The middle of each walker wheel is open on its outer face and shows the axle screw. Design a cover that keeps dust and fingers out and that a technician can remove, often enough that it must survive it, to reach that screw.

The datum is the flat seat in the acetal wheel body. Outward of it is a round recess, 66 mm across and 5.5 mm deep. Inward, a 60 mm bore runs 5.5 mm through the web and then opens into a wider hollow. The axle's screw and washer come up to 8.7 mm behind the seat, within 24 mm across. A notch 6.35 mm wide and 1.5 mm deep runs under the seat, out to a radius of 38 mm, for a screwdriver.

The cover turns with the wheel at 160 rpm and carries no load but a knock. Fifteen a year.

A snap fit needs no screws and comes off with the screwdriver that the notch is meant for. Acetal bends repeatedly without cracking, and fifteen a year are quickly turned from bar, with the skirt slotted on a mill.

The disc is 2.5 mm thick and 64.8 mm across, 0.6 mm clear of the recess all round. It sits 3 mm below the wheel's face, so knocks tend to meet the wheel first.

Behind it a 0.8 mm skirt passes through the bore with 0.1 mm of play per side. Its barb stands 0.3 mm over the bore's edge and catches behind the web. Three slots cut right across the skirt leave six fingers. Each is an arc about 11 mm wide, which puts its inner corners 0.74 mm from the neutral axis. Bending one in by 0.3 mm over 5.9 mm strains it there by roughly 3 × 0.74 × 0.3 / 5.9² = 1.9 per cent, just under the 2 to 4 per cent usually allowed for acetal snaps in frequent use.

The barb's back slopes at 45 degrees, so prying pushes the fingers inward instead of shearing them.

CAD program (CadQuery, mm):

```python
"""Wheel cap."""

import cadquery as cq

HOLLOW_TOP = 26
BODY_BORE = 60
CAP_D, CAP_T, CAP_SEAT, CAP_GAP = 66, 2.5, 31.5, 0.6
SKIRT_WALL, SKIRT_PLAY, SKIRT_BARB, SKIRT_NOSE = 0.8, 0.1, 0.3, 3  # the barb's back slopes, so that the cap can be pried out
SKIRT_SLOTS, SKIRT_SLOT_W = 3, 19.05  # slots right across the skirt leave six fingers


def cap_section():
    """A thin skirt reaches through the body's bore and catches behind it."""
    rim, skirt, barb, catch = CAP_D / 2 - CAP_GAP, BODY_BORE / 2 - SKIRT_PLAY, BODY_BORE / 2 + SKIRT_BARB, HOLLOW_TOP - CAP_SEAT
    crest, tip, inside = catch - (barb - skirt), catch - SKIRT_NOSE, skirt - SKIRT_WALL
    return cq.Workplane("XZ").polyline(
        [(0, 0), (inside, 0), (inside, tip), (skirt - 0.2, tip), (barb, crest), (skirt, catch), (skirt, 0), (rim, 0), (rim, CAP_T), (0, CAP_T)]
    ).close()


cap = cap_section().revolve(360, (0, 0, 0), (0, 1, 0))
slot = cq.Workplane("XY").rect(CAP_D, SKIRT_SLOT_W).extrude(HOLLOW_TOP - CAP_SEAT - SKIRT_NOSE)
for i in range(SKIRT_SLOTS):
    cap = cap.cut(slot.rotate((0, 0, 0), (0, 0, 1), i * 360 / SKIRT_SLOTS))

result = cap
```
